This support holds the driven end of a ball screw against 2,200 N of thrust either way. It stands on two pads with the screw's axis 23 mm above them. From its drive-side face, a pair of angular contact bearings, 28 mm outside and 16 wide together, lies from 4 to 20 mm. A retainer presses on them from that face with four M4 screws on a 36 mm circle, at 45° to the upright, and beyond them the screw, 20 mm across, must turn freely. The pads have M5 threads at 10 and 28 mm and 4 mm dowels, 5 mm high, at 19 mm, all 23.5 mm to each side. Guide blocks pass 60 mm apart, the carriage passes 51 mm above the pads, and its nut's bracket comes within 53 mm of the drive-side face when the carriage touches its bumpers, which must have 9 mm more to give way. Volume: 600 a year.

The room between the guide blocks leaves little metal round a 28 mm bearing, and the preloaded pair needs a seat that keeps its fit when warm. Steel C45 grows with the bearing rings and is nearly three times as stiff as aluminium. The housing is milled, bored and blackened.

It is 58 mm wide, 1 mm clear of each guide block, and 44 long, which leaves the bumpers 53 - 44 = 9 mm to give way. Above 33 mm it narrows to 36 mm. The steps carry the heads of four M5 screws, sunk 7 mm, where a key reaches them from above.

The bearing seat is 20 mm deep. Behind it a 22 mm passage leaves a shoulder for the outer ring and clears the screw by 1 mm all round. Over the seat 4 mm of steel remains.

Four screws at 5 kN each hold about 3 kN by friction, more than the thrust. Two dowels back them up: alone they would see 1,100 / 12.6 = 87 MPa.

CAD program (build123d, mm):

```python
"""Fixed housing."""

import math
from build123d import *

PITCH = {3: 0.5, 4: 0.7, 5: 0.8, 6: 1, 8: 1.25}
CLEAR = {3: 3.4, 4: 4.5, 5: 5.5, 6: 6.6}
LEAD_IN = 0.5
DOWEL_L = 12
DOWEL_IN = 7
DOWEL_SLIP = 4.07
FLOOR_Z = 19
WEB_Y = 23.5
BEARING_7001 = (12, 28, 8)
SCREW_Z = 42
FIXED_X = 34
FIXED_L = 44
HOUSING_W = 58
HOUSING_SHOULDER, HOUSING_TOP_W, HOUSING_H, HOUSING_SINK_D, HOUSING_SINK = 33, 36, 41, 9, 7
FIXED_SCREW_XS, FIXED_DOWEL_X, FIXED_PASSAGE = (44, 62), 53, 22
RETAINER_SPIGOT = 4
RETAINER_PCD = 36
RETAINER_DEEP = 8.5
PAIR_X = FIXED_X + RETAINER_SPIGOT
SCREW_SHOULDER = PAIR_X + 2 * BEARING_7001[2]
CENTRE_H = SCREW_Z - FLOOR_Z
SIDES = (-1, 1)
LOW = (Align.CENTER, Align.CENTER, Align.MIN)
UP = (0, 0, 1)
DOWN = (0, 0, -1)
FORWARD = (1, 0, 0)


def circle_of(d, angles):
    return [(d / 2 * math.cos(math.radians(a)), d / 2 * math.sin(math.radians(a))) for a in angles]


FIXED_DOWELS = [(FIXED_DOWEL_X, s * WEB_Y) for s in SIDES]
RETAINER_SCREWS = circle_of(RETAINER_PCD, (45, 135, 225, 315))
FIXED_HOLD_DOWNS = [x - FIXED_X for x in FIXED_SCREW_XS]


def both_sides(half):
    """A whole outline from its half on the positive side."""
    return half + [(-p[0], *p[1:]) for p in reversed(half)]


def outline(points, mode=Mode.ADD):
    """Adds to the open sketch the face within points (u, v) or (u, v, corner radius)."""
    face = Face(Wire.make_polygon([p[:2] for p in points]))
    for radius in sorted({p[2] for p in points if len(p) > 2}):
        corners = [p[:2] for p in points if p[2:] == (radius,)]
        face = face.fillet_2d(radius, [v for v in face.vertices() if any(math.dist(c, (v.X, v.Y)) < 1e-6 for c in corners)])
    add(face, mode=mode)


def holes(points, way, *steps, lead_in=0):
    """Cuts holes that enter the open part at points and run along way; each step is (diameter, depth)."""
    with Locations(*[Plane(p, z_dir=way) for p in points]):
        for d, depth in steps:
            Cylinder(d / 2, depth, align=LOW, mode=Mode.SUBTRACT)
        if lead_in:
            Cone(steps[0][0] / 2 + lead_in, steps[0][0] / 2, lead_in, align=LOW, mode=Mode.SUBTRACT)


def tapped(d, depth, pitch=None):
    """The steps of a blind tapped hole: the thread, and the core hole under it."""
    pitch = pitch or PITCH[d]
    return (d, depth), (round(d - pitch, 2), round(depth + 2.5 * pitch, 1))


def reamed(d, depth):
    """The steps of a blind dowel hole: the reamed length, and the drilled hole under it."""
    return (d, depth), (round(d - 0.2, 1), depth + 1)


SLIDING_DOWEL = reamed(DOWEL_SLIP, DOWEL_L - DOWEL_IN + 1)


def housing_outline():
    """The housing's section (y, z), about the screw's axis; the pads lie at z = -23."""
    shoulder, top = HOUSING_SHOULDER - CENTRE_H, HOUSING_H - CENTRE_H
    return both_sides([(HOUSING_W / 2, -CENTRE_H), (HOUSING_W / 2, shoulder), (HOUSING_TOP_W / 2, shoulder), (HOUSING_TOP_W / 2, top)])


def housing(length, hold_downs):
    with BuildPart() as block:
        with BuildSketch(Plane.YZ):
            outline(housing_outline())
        extrude(amount=length)
        holes([(x, s * WEB_Y, HOUSING_SHOULDER - CENTRE_H) for x in hold_downs for s in SIDES], DOWN, (CLEAR[5], HOUSING_SHOULDER), (HOUSING_SINK_D, HOUSING_SINK))
    return block.part


with BuildPart() as block:
    add(housing(FIXED_L, FIXED_HOLD_DOWNS))
    holes([(0, 0, 0)], FORWARD, (BEARING_7001[1], SCREW_SHOULDER - FIXED_X), (FIXED_PASSAGE, FIXED_L), lead_in=LEAD_IN)
    holes([(0, y, z) for y, z in RETAINER_SCREWS], FORWARD, *tapped(4, RETAINER_DEEP))
    holes([(x - FIXED_X, y, -CENTRE_H) for x, y in FIXED_DOWELS], UP, *SLIDING_DOWEL, lead_in=0.3)

result = block.part
```
